- A fixed pivot on which one end of a robot's drive link swings.
- Datum: the bearing's outer face, z = 0; z runs toward the boss that holds the pin.
- Bearing 3310 (bore 50 mm, width 44.4 mm) sits from z = 0 to 44.4. A loose ring fills the gap to the boss at z = 56.
- The boss has a 48 mm bore and ends at z = 131. A cover plate there, with an M16 screw, can pull the pin in.
- A lip seal for a 62 mm shaft runs in front of the bearing, from z = -3.5 to -13.5. The cap that holds it ends at z = -15.
- Load at the bearing's middle: 56 kN, reversing, at peak drive torque. In a rare crash, about 190 kN once, after which the pin is inspected.
- Must stay free of play.
- Dusty hall. 600 a year, two per robot.

The pin stands out of its boss like a short beam, and the load acts 34 mm from the boss's face. At 56 kN the 48 mm shank sees 174 MPa; in the crash it sees about 590 MPa. That is near yield for quenched and tempered 42CrMo4 of this size, and plain carbon steel would bend.

The reversing load asks more than tempering alone gives this steel. Its fatigue strength in bending is about 450 MPa, half its tensile strength of 900 MPa. Fretting at the edge of the press fit, and the pin's size, divide that by about 3 and leave 150 MPa. Only tempered, the pin would be 24 MPa over at the boss's face and might crack there in time. Its three diameters are therefore induction hardened to 55 HRC, 2 mm deep, and the hard layer runs unbroken from journal to shank. That lifts the strength at the fit by about half, to 225 MPa, which is 1.3 times the 174 MPa.

It is turned from bar, and its three diameters are ground after hardening. The head is 62 mm across and 15 mm long, and serves as both seal track and shoulder for the inner ring. The track needs the hardening too: a lip seal wants at least 45 HRC, and at the 30 HRC of tempered steel, dust under the lip would soon wear a groove. The journal is 0.01 mm over 50 mm and the shank 0.03 mm over 48 mm, so neither works loose under a reversing load. The smaller shank passes through the bearing freely.

The shank ends 1 mm inside the boss. The cover plate therefore bears on the boss, and its M16 screw draws head, inner ring and loose ring tight together. The thread ends well short of the loaded section.

The part in build123d (millimetres):

```python
"""Link pin."""

import math
from typing import NamedTuple
from build123d import *

UP = (0, 0, 1)
REAR = (1, 0, 0)
FAR = (0, 1, 0)
CENTRE = [(0, 0)]
PITCH = {3: 0.5, 4: 0.7, 5: 0.8, 6: 1, 8: 1.25, 10: 1.5, 12: 1.75, 16: 2, 20: 2.5}
TAP_DRILL = {3: 2.5, 4: 3.3, 5: 4.2, 6: 5, 8: 6.8, 10: 8.5, 12: 10.2, 16: 14, 20: 17.5}


class Seat(NamedTuple):
    """A round machined face or bore, which rises from its floor. Inside `free` the casting is open; `lead` is the chamfer of a fitting bore."""
    floor: Plane
    d: float
    height: float
    free: float = 0
    lead: float = 0


class Holes(NamedTuple):
    """Like holes into a face: "plain", "flat" bottomed, "ream", "tap" (blind), "tap through" or "fine" (through, pitch 1). The cut begins `above` the face."""
    face: Plane
    spots: list
    d: float
    depth: float
    kind: str = "plain"
    above: float = 0


class Rims(NamedTuple):
    """Like edges of a cut face that a hand meets, broken at 45 degrees. `shape` is a diameter or a belt; `hand` is 1 round metal, -1 round a hollow."""
    face: Plane
    spots: list
    shape: float | list
    hand: int = 1


def polar(radius, angle, about=(0, 0)):
    return about[0] + radius * math.cos(math.radians(angle)), about[1] + radius * math.sin(math.radians(angle))


def facing(way, x=0.0, y=0.0, z=0.0):
    """A plane through a point that looks one of the six ways."""
    return Plane((x, y, z), x_dir=FAR if way[0] else REAR, z_dir=way)


BREAK = 0.4  # chamfer on the cut edges that a hand meets
PRESS = 0.03
GRIP = 0.01
PIN_BOSS_END = 78
LINK_MIDDLE = -30
LINK_EYE_HALF = 27
LINK_BEARING = (50, 110, 44.4)
LINK_NEAR = LINK_MIDDLE - LINK_EYE_HALF
LINK_SHOULDER = LINK_NEAR + 4 + LINK_BEARING[2]
LINK_SEAL = (62, 75, 10)
PIN_BORE = 48
LINK_PIN_LENGTH = PIN_BOSS_END - 1 - LINK_SHOULDER + LINK_BEARING[2]
# 42CrMo4, quenched and tempered; the three diameters are induction hardened to 55 HRC, 2 mm deep, unbroken from journal to shank, then ground
LINK_PIN = [(0, -15), (LINK_SEAL[0], -15, 2), (LINK_SEAL[0], 0, 0.5), (50 + GRIP, 0), (50 + GRIP, LINK_BEARING[2] - 1), (PIN_BORE + PRESS, LINK_BEARING[2] - 0.2), (PIN_BORE + PRESS, LINK_PIN_LENGTH, 1), (0, LINK_PIN_LENGTH)]


def outline(points):
    """A face through corners, chamfered or rounded where they say so."""
    spots, path = [Vector(*p[:2]) for p in points], []
    for k, (point, here) in enumerate(zip(points, spots)):
        a, b = ((spots[j % len(spots)] - here).normalized() for j in (k - 1, k + 1))
        if len(point) == 2:
            path.append([here])
        elif point[2] > 0:
            path.append([here + a * point[2], here + b * point[2]])
        else:
            radius, half = -point[2], math.radians(a.get_angle(b)) / 2
            path.append([here + a * (radius / math.tan(half)), here + (a + b).normalized() * (radius / math.sin(half) - radius), here + b * (radius / math.tan(half))])
    return closed(path)


def belt(circles, grow=0.0):
    """The face inside a belt that runs round circles."""
    wheels = [(Vector(x, y), r + grow) for x, y, r in circles]
    leaves = [math.degrees(math.atan2((b - a).Y, (b - a).X) - math.acos((ra - rb) / (b - a).length)) for (a, ra), (b, rb) in zip(wheels, wheels[1:] + wheels[:1])]
    path = []
    for k, (centre, r) in enumerate(wheels):
        wrap = (leaves[k] - leaves[k - 1]) % math.copysign(360, r)
        path.append([centre + Vector(*polar(r, leaves[k - 1] + wrap * f)) for f in (0, 0.5, 1)])
    return closed(path)


def closed(path):
    edges = []
    for corner, following in zip(path, path[1:] + path[:1]):
        if len(corner) > 1:
            edges.append(Edge.make_line(*corner) if len(corner) == 2 else Edge.make_three_point_arc(*corner))
        edges.append(Edge.make_line(corner[-1], following[0]))
    face = Face(Wire(edges))
    return face if face.normal_at().Z > 0 else closed([corner[::-1] for corner in path[::-1]])


def half_section(profile):
    return outline([(p[0] / 2, *p[1:]) for p in profile])


def turned(profile, at=Plane.XY):
    with BuildPart() as round_piece:
        revolve(Plane.XZ * half_section(profile), Axis.Z)
    return at * round_piece.solid()


def prism(face, at, start, end):
    return Solid.extrude(at.offset(start) * face, at.z_dir * (end - start))


def drill_depth(holes):
    """How deep the drill cuts its full diameter."""
    return holes.depth + (3 * PITCH[holes.d] if holes.kind.startswith("tap") else 2 * (holes.kind == "ream"))


def places(holes, lift=0.0):
    return [Location(holes.face) * Pos(x, y, lift) for x, y in holes.spots]


def rim_outline(rims, clear):
    """The face inside a line that runs `clear` of the edge, on the side away from the metal."""
    return belt(rims.shape, rims.hand * clear) if isinstance(rims.shape, list) else Face(Wire.make_circle(rims.shape / 2 + rims.hand * clear))


def edge_break(rims):
    bevel = Solid.make_loft([Pos(0, 0, z) * rim_outline(rims, -BREAK - z).outer_wire() for z in (-2 * BREAK, BREAK)], ruled=True)
    return bevel if rims.hand < 0 else prism(rim_outline(rims, 3 * BREAK), Plane.XY, -2 * BREAK, BREAK) - bevel


def cuts(features):
    """The metal that seats, holes and broken edges take away."""
    solids = []
    for f in features:
        if isinstance(f, Rims):
            solids += [place * edge_break(f) for place in places(f)]
            continue
        if isinstance(f, Seat):
            mouth = [(f.d, f.height - f.lead), (f.d + 2 * f.lead + 1, f.height + 0.5), (0, f.height + 0.5)] if f.lead else [(f.d, f.height), (0, f.height)]
            solids.append(turned([(0, 0), (f.d, 0), *mouth], f.floor))
            continue
        deep, core = drill_depth(f), TAP_DRILL[f.d] if f.kind.startswith("tap") else round(f.d - 0.5, 1) if f.kind == "ream" else f.d
        full = f.depth + (2 * PITCH[f.d] if f.kind == "tap through" else 0)
        step = [(core, -full), (f.d, -full)] if core < f.d else []
        hole = turned([(0, -deep - 0.3 * core * (f.kind != "flat")), (core, -deep), *step, (f.d, f.above), (0, f.above)])
        solids += [place * hole for place in places(f)]
    return solids


LINK_PIN_HOLES = [Holes(facing(UP, z=LINK_PIN_LENGTH), CENTRE, 16, 34, "tap")]
profile = LINK_PIN
holes = LINK_PIN_HOLES

with BuildPart() as piece:
    with BuildSketch(Plane.XZ):
        add(half_section(profile))
    revolve(axis=Axis.Z)
    if holes:
        add(cuts(holes), mode=Mode.SUBTRACT)

result = piece.part
```
